Across the doorway of a glass shower screen, an open channel on the curb needs a closed, smooth top that also holds back water. The channel is 17 mm wide and 7 mm high. Measured from the left wall, an 8 mm thick glass panel stands in the channel's middle and ends at 551 mm; the right wall is at 1,200 mm. The glass must not touch metal, and the joint round its edge is filled with silicone. Hinge metal passes 11.8 mm above the curb. Bare feet and cleaning cloths pass over the piece, which is bedded on sealant. Yearly need: 20,000.

An inverted U over the channel does the job: extruded aluminium 6063-T6 with 1 mm walls, sawn and anodised. It is 19.4 mm wide, which leaves 0.2 mm on each side of the channel, and 8 mm high, so the hinge clears it by 3.8 mm. The outer corners are rounded by 0.4 mm.

I start it at 545 mm from the left wall, 6 mm before the glass ends, so that no open channel is left at the panel's edge. That makes it 655 mm long and calls for a notch in the top web. The notch is 11 mm wide and 9 mm deep: 1.5 mm of silicone beside each glass face and 3 mm beyond the edge. Its inside corners have a 2.5 mm radius, so an end mill cuts it in one pass round.

The part in CadQuery (millimetres):

```python
"""Threshold cover, drawn on end: z runs to the right from its left end, 545 mm from the left wall, and x runs down from its top."""

import cadquery as cq

WIDTH = 1200
WALL, CORNER = 1, 0.4
CHANNEL_W = 17
BOTTOM_CHANNEL_D = 7
CHANNEL_SLOT = 11
COVER_X, COVER_PLAY = 545, 0.2
NOTCH_D, NOTCH_R = 9, 2.5  # the cover reaches round the panel's edge
COVER_L = WIDTH - COVER_X
COVER_W, COVER_H = CHANNEL_W + 2 * (COVER_PLAY + WALL), BOTTOM_CHANNEL_D + WALL
FROM_LEFT = (False, True, False)


def u_profile(width, depth, length):
    channel = (
        cq.Workplane("XY")
        .box(depth, width - 2 * WALL, length, centered=FROM_LEFT)
        .translate((WALL, 0, 0))
    )
    return (
        cq.Workplane("XY")
        .box(depth, width, length, centered=FROM_LEFT)
        .edges("|Z and <X")
        .fillet(CORNER)
        .cut(channel)
        .edges("|Z and >X")
        .fillet(CORNER)
    )


notch = (
    cq.Workplane("YZ")
    .rect(CHANNEL_SLOT, 2 * NOTCH_D)
    .extrude(WALL)
    .edges("|X")
    .fillet(NOTCH_R)
)

cover = u_profile(COVER_W, COVER_H, COVER_L).cut(notch)

result = cover
```
